Inside the hollow rod of an electric cylinder, a long steel screw turns with its front end free. This part centres that end while the rod slides over it.
- Screw tip: journal 12 mm across. From the screw's 20 mm collar to the retaining clip there is 8.25 mm.
- Rod: stainless tube, honed bore 23 mm, sliding 100 mm at up to 0.25 m/s.
- The screw turns at up to 3,000 rpm and its tip may swing no more than 0.1 mm off the axis.
- There is no load besides that of a slightly bent screw.
- Air trapped in the rod has to get past.
- Greased once; 5 to 50 °C, and it must never seize.
- 1,500 a year.

It slides on steel both inside and outside with one greasing, so acetal suits it. It is turned from rod, bore and outside in one chucking, because any offset between them would swing the screw.

The bore is 12.05 mm and the outside 22.9. Together the two plays allow (0.05 + 0.1) / 2 = 0.075 mm of swing, inside the 0.1 asked. The larger play is outside because acetal grows more than steel: from 20 to 50 °C it takes up about 0.06 mm of the 0.1 and stays free.

At 8 mm long it floats between collar and clip and can turn on the journal. Four 2 mm holes on a 17.5 mm circle let the air through, with 1.7 mm of wall on either side. Both outer rims have 0.5 mm chamfers, which lead it into the tube.

The model, in OpenSCAD:

```openscad
// Tip support.

$fn = 96;

EDGE = 0.5;
FIT = 0.05;
TUBE_BORE = 23;
TIP_D = 12;
SUPPORT_L = 8;
SUPPORT_PLAY = 0.1;  // in the tube's honed bore, with room to grow at 60 C
AIR_D = 2;
AIR_CIRCLE = 17.5;
AIR_HOLES = 4;

eps = 0.01;

// A shaft along z, chamfered at both ends.
module shaft(d, l, chamfer) {
    r = d / 2;
    rotate_extrude()
        polygon([
            [0, 0],
            [r - chamfer, 0],
            [r, chamfer],
            [r, l - chamfer],
            [r - chamfer, l],
            [0, l]
        ]);
}

module hole(d) {
    translate([0, 0, -eps])
        cylinder(d = d, h = SUPPORT_L + 2 * eps);
}

module air_holes() {
    for (i = [0 : AIR_HOLES - 1])
        rotate([0, 0, (i + 0.5) * 360 / AIR_HOLES])
            translate([AIR_CIRCLE / 2, 0, 0])
                children();
}

module support() {
    difference() {
        shaft(TUBE_BORE - SUPPORT_PLAY, SUPPORT_L, EDGE);
        hole(TIP_D + FIT);
        air_holes()
            hole(AIR_D);  // vent the tube
    }
}

support();
```
